One screw holds the front left flank, as seen from ahead, of a drone's thin plastic canopy, and this part gives that screw its anchorage inside the frame. It stands between two 2 mm plates whose facing sides are 40 mm apart, each with two 4.2 mm holes. Measured from the screw's point on the canopy's outer face, midway between the plates, the holes lie 16 mm inward, one 4 mm along the flank toward the nose and the other 28 mm toward the rear. The canopy wall is 2 mm thick and leans inward by 3° toward the top; a rubber washer squeezed to 1.7 mm lies behind it. The screw is M3 and goes into a threaded insert 5 mm long. Only the canopy's weight, propeller wash and handling load it, and 100 are made a year.

The screw axis is tilted by 3° while the plate holes are upright, and the loads are small. Powder-printed PA12 gives both directions in one piece without a tool.

Two 8 mm pillars fill the 40 mm between the plates. Each ends in 4 mm pegs that enter the plates by 1.8 mm, so they stay just below the outer faces. The plates trap the post when the frame is closed, and it needs no screws of its own. Two pillars, 32 mm apart, keep it from turning when the canopy screw is tightened.

A 3 mm panel, 36 mm high, and two 3 mm ribs join the pillars behind the canopy. The screw boss is 9 mm across and square to the leaning wall. Its mouth lies 3.7 mm behind the outer face, which is the wall plus the squeezed washer. It runs back into the nearer pillar, and its 4 mm hole, 9 mm deep, takes the 5 mm insert.

The model, in build123d:

```python
"""Front post. The origin is the frame's centre, midway between the plates, with z up and the nose toward -y; the screw's point on the canopy's outer face is at (-131.8, -92.3, 0)."""

import math
from build123d import *

BAY = 20  # half the gap between the plates
PLATE_T = 2
CANOPY_WALL = 2
CANOPY_DRAFT = 3
BEZEL_T = 1
SEAL_GAP = 1.7
FLANK_ANGLE, FLANK_AT = 29, (131.8, 92.3)  # the slanted flank, at the height of its screw
PEG_D = 4
PEG_OUT = -16
PEG_ALONG = (-4, 28)
PILLAR_D = 8
PANEL_T, PANEL_H, PANEL_DEEP = 3, 18, CANOPY_WALL + SEAL_GAP + BEZEL_T  # a post's panel, half its height, and its depth behind the flank
UP = (Align.CENTER, Align.CENTER, Align.MIN)
CUT = Mode.SUBTRACT
Z = Vector(0, 0, 1)


def polar(r, degrees):
    return r * math.cos(math.radians(degrees)), r * math.sin(math.radians(degrees))


def aim(at, way):
    """A place whose z points that way."""
    return Location(Plane(origin=at, z_dir=way))


def boss(at, way, d, length, mode=Mode.ADD):
    with Locations(aim(at, way)):
        Cylinder(d / 2, length, align=UP, mode=mode)


def hole(at, way, d, depth):
    boss(at, way, d, depth, CUT)


def block(xs, ys, zs, mode=Mode.ADD):
    with Locations((min(xs), min(ys), min(zs))):
        Box(*(abs(b - a) for a, b in (xs, ys, zs)), align=Align.MIN, mode=mode)


def outline(corners):
    """A face through corners (x, y) or (x, y, radius)."""
    face = Face(Wire.make_polygon([c[:2] for c in corners]))
    for c in corners:
        if len(c) > 2:
            face = face.fillet_2d(c[2], [face.vertices().sort_by_distance(c[:2])[0]])
    return face if face.normal_at().Z > 0 else -face


def both_sides(corners, axis="x"):
    """Half an outline, completed by its mirror image across that axis."""
    return corners + [(c[0], -c[1], *c[2:]) if axis == "x" else (-c[0], *c[1:]) for c in corners[::-1]]


def turned(profile, mode=Mode.ADD):
    """Revolves corners (r, z) about Z."""
    revolve(Plane.XZ * outline(profile), Axis.Z, mode=mode)


def on_flank(sx, sy, out, along):
    """A point of the plan, so far outside one of the canopy's slanted flanks, and so far along it toward the rear."""
    at = Vector(FLANK_AT) + Vector(polar(out, FLANK_ANGLE)) + Vector(polar(along, FLANK_ANGLE - 90))
    return sx * at.X, sy * at.Y


def flank(sx, sy, along=0, z=0):
    """A place on a slanted flank of the canopy: z points out, and along runs toward the rear."""
    lean, run = math.tan(math.radians(CANOPY_DRAFT)), Vector(polar(1, FLANK_ANGLE - 90))
    way = Vector(polar(1, FLANK_ANGLE)) + Z * lean
    return Location(Plane((*on_flank(sx, sy, -z * lean, along), z), x_dir=(sx * run.X, sy * run.Y, 0), z_dir=(sx * way.X, sy * way.Y, way.Z)))


def make_pillar():
    r, tip = PEG_D / 2, BAY + PLATE_T - 0.2
    with BuildPart() as pillar:
        turned(both_sides([(0, tip), (r - 0.4, tip), (r, tip - 0.4), (r, BAY), (PILLAR_D / 2, BAY)]))
    return pillar.part


sx = -1
sy = -1
screw = True

pillar, rib, face = make_pillar(), PANEL_T / 2, flank(sx, sy)
way = Plane(face).z_dir
with BuildPart() as post:
    with Locations(*(on_flank(sx, sy, PEG_OUT, along) for along in PEG_ALONG)):
        add(pillar)
    with Locations(face):
        block((PEG_ALONG[0] - rib, PEG_ALONG[1] + rib), (-PANEL_H, PANEL_H), (-PANEL_DEEP - PANEL_T, -PANEL_DEEP))
        for along in PEG_ALONG:
            block((along - rib, along + rib), (-PANEL_H, PANEL_H), (PEG_OUT, -PANEL_DEEP))
    if screw:
        mouth = face.position - way * (CANOPY_WALL + SEAL_GAP)
        boss(mouth, -way, 9, 12)
        hole(mouth, -way, 4, 9)

result = post.part
```
